Job: close the rear of a robot's wrist, where a small motor sticks out. The wrist swings 135° each way inside a fork, and the cover swings with it.

Datum is the wrist's flat rear face, 44 mm behind the bend axis, with its centre level with that axis. The motor, 40 mm square and centred, stands 18 mm out of the face; a connector on its back reaches 28 mm. Its plugs and leads need room to both sides, up to 25.5 mm from the centre.

The fork's cheeks are 70 mm apart, and its root stands 84.5 mm from the bend axis. The cover must clear both at every angle.

Threads for M3 cap screws, from the centre: 20 mm to each side and 26.5 below; 26.5 to each side and 23 above. Heads are 5.5 mm.

Flame-retardant material, light, 1,000 pieces yearly. Foam dust must stay out.

The swing decides the shape. A hood 34 mm deep ends 78 mm from the bend axis. Left square, its far corners would sweep √(78² + 32²) = 84.3 mm and all but touch the fork's root, so the hood tapers from 63 x 63.5 mm at the rim to 59 x 52 mm at the end, and the end's edges are rounded by 5 mm. The corner then sweeps a radius of about 81.2 mm, 3.3 mm inside the fork's root. The width of 63 mm leaves 3.5 mm to each cheek.

Inside, a 2 mm wall leaves 32 mm of depth, 4 mm more than the connector needs.

It is moulded in flame-retardant ABS; the taper serves as draft. The screws lie in slots open to the sides, placed just outside the motor's outline. Each slot has a 2.5 mm floor and a 4.5 mm hole for a metal sleeve, so that the plastic isn't clamped and the joint doesn't creep loose.

The model, in CadQuery:

```python
"""Wrist cover."""

import math
import cadquery as cq

DRAFT = 1.5
HEAD = {3: (5.5, 2.5), 4: (7, 3), 5: (8.5, 4), 6: (10, 5), 8: (13, 6), 10: (16, 8)}  # ISO 4762: head, key
LIMITERS = {3: (4.5, 6), 4: (6, 7.5)}
COVER_FLOOR = 2.5
WRIST_COVER = 34
WRIST_HOOD = ((31.5, -31.5, 32), (29.5, -26, 26))  # the cover at its rim and its end: half width, bottom, top

wall, screw = 2, 3
notches = [(20, -26.5, -90), (-20, -26.5, -90), (26.5, 23, 0), (-26.5, 23, 180)]


def upright(size, r, inset=0):
    """An oblong from its half width, bottom and top."""
    half, bottom, top = size
    return (
        cq.Sketch()
        .push([(0, (bottom + top) / 2)])
        .rect(2 * (half - inset), top - bottom - 2 * inset)
        .reset()
        .vertices()
        .fillet(r - inset)
    )


def hood(low, high, height, radius, edge, inset):
    """A body that tapers from one oblong (half width, bottom, top) to another."""
    sections = []
    for share in (0, 1 - inset / height):
        size = [a + (b - a) * share for a, b in zip(low, high)]
        sections.append(upright(size, radius, inset).moved(cq.Location((0, 0, height * share))))
    return (
        cq.Workplane("XY")
        .placeSketch(*sections)
        .loft(ruled=True)
        .faces(">Z")
        .edges()
        .fillet(edge - inset)
    )


def notch(x, y, heading, inset):
    """The slot that a screw's head lies in, open to the cover's side; with inset, the wall round it as well."""
    r, low, high = HEAD[screw][0] / 2 + 0.5 + inset, COVER_FLOOR - 2 * inset, 50
    wide = r + (high - COVER_FLOOR) * math.tan(math.radians(DRAFT))
    run, end = 20, wide + 2
    c = (wide - end) / run
    s = math.sqrt(1 - c * c)
    return (
        cq.Workplane("XY", origin=(0, 0, high))
        .moveTo(wide * c, -wide * s)
        .lineTo(run + end * c, -end * s)
        .threePointArc((run + end, 0), (run + end * c, end * s))
        .lineTo(wide * c, wide * s)
        .threePointArc((-wide, 0), (wide * c, -wide * s))
        .close()
        .extrude(low - high, taper=DRAFT)
        .rotate((0, 0, 0), (0, 0, 1), heading)
        .translate((x, y, 0))
    )


def cover_body(inset=0):
    body = hood(*WRIST_HOOD, WRIST_COVER, 6, 5, inset)
    for place in notches:
        body = body.cut(notch(*place, inset))
    return body


screw_holes = (
    cq.Workplane("XY")
    .pushPoints([(x, y) for x, y, _ in notches])
    .circle(LIMITERS[screw][0] / 2)
    .extrude(COVER_FLOOR)
)

result = cover_body().cut(cover_body(wall)).cut(screw_holes)
```
